- Holds a scan lens under the mirror housing of a laser head.
- Datum: the housing's flat underside, on the lens's axis.
- The housing has three M3 threads on a 76 mm circle, and its nearest side is 50 mm from the axis.
- The lens has a male M85 × 1 thread, 7 mm long, which ends at a shoulder 104 mm across. The shoulder must sit 16 mm below the datum, as focus is counted from there. The lens weighs 0.42 kg.
- The beam is 14 mm wide. It swings ±23° both ways, from pivots 24 and 47 mm above the datum. At most 2% of it may be lost, and only in the corners.
- Stray infrared light should be absorbed.
- 80 a year.

The beam sets the bore. At the lower side of a 6 mm flange it has swung 30 × tan 23° = 12.7 mm one way. That swing lengthens its path, so in the corner it has gone (23 + 30 / cos 23°) × tan 23° = 23.6 mm the other way. That is 26.8 mm at the corner, and half the beam, crossing at a slant, adds 8.2 mm. A 67 mm bore, even with its chamfered edge, clips the last 1.2 mm there; a wider one would soon run into the screw heads.

That misses the 2%: a laser beam's width is counted to 1/e² of its peak, and over 4% is lost in the corners. So the flange is only 3 mm thick. Where its lower chamfer begins, 26.5 mm below the nearer pivot, the beam has swung 26.5 × tan 23° = 11.2 mm one way and (23 + 26.5 / cos 23°) × tan 23° = 22.0 mm the other. Its middle is then 24.7 mm out, which leaves 33.5 - 24.7 = 8.8 mm for the half beam's 8.2 mm. At 8.8 / 8.2 = 1.07 half widths a straight edge would cut off 1.6% of the beam, and the round bore cuts off 1.8%.

The flange takes three countersunk M3 × 10 screws, whose heads lie between that bore and the lens thread. Below it the ring is threaded M85 × 1 for 8 mm, after a 5 mm relief where the threading tool runs out. The total height of 16 mm puts the lens's shoulder where it belongs.

The outside is 98 mm, which leaves 6.5 mm of wall round the thread and stays within the housing. It is turned from aluminium tube, so thread and faces are true to each other, and anodised black against stray light.

CAD program (CadQuery, mm):

```python
"""Lens ring, drawn upside down: z = 0 lies on the housing's underside, and z points down toward the lens."""

import cadquery as cq

CLEAR = 3.4  # M3
SUNK_HEAD = 2.24  # ISO 10642, times the thread
EDGE = 0.5  # lead-in chamfer

LENS_THREAD, LENS_RING_D, LENS_RING_H, LENS_RING_T = 85, 98, 16, 3  # M85 x 1 scan lens mount
LENS_RELIEF = 5  # from the flange, which is thin to clear the beam, to the thread
LENS_RING_BORE = 67
LENS_RING_SCREWS_R = 38

relief = LENS_RING_T + LENS_RELIEF
outer_r, bore_r, thread_r = LENS_RING_D / 2, LENS_RING_BORE / 2, LENS_THREAD / 2
relief_r = (LENS_THREAD + 0.4) / 2

outside = [
    (outer_r - EDGE, 0),
    (outer_r, EDGE),
    (outer_r, LENS_RING_H - EDGE),
    (outer_r - EDGE, LENS_RING_H),
]
bore = [
    (bore_r + EDGE, 0),
    (bore_r, EDGE),
    (bore_r, LENS_RING_T - EDGE),
    (bore_r + EDGE, LENS_RING_T),
    (relief_r, LENS_RING_T),
    (relief_r, relief),
    (thread_r, relief + EDGE),
    (thread_r, LENS_RING_H - EDGE),
    (thread_r + EDGE, LENS_RING_H),
]

result = (
    cq.Workplane("XZ")
    .polyline(outside + bore[::-1])
    .close()
    .revolve(360, (0, 0), (0, 1))
    .copyWorkplane(cq.Workplane("XY", origin=(0, 0, LENS_RING_T)))
    .polarArray(LENS_RING_SCREWS_R, 0, 360, 3)
    .cskHole(CLEAR, SUNK_HEAD * 3, 90)
)
```
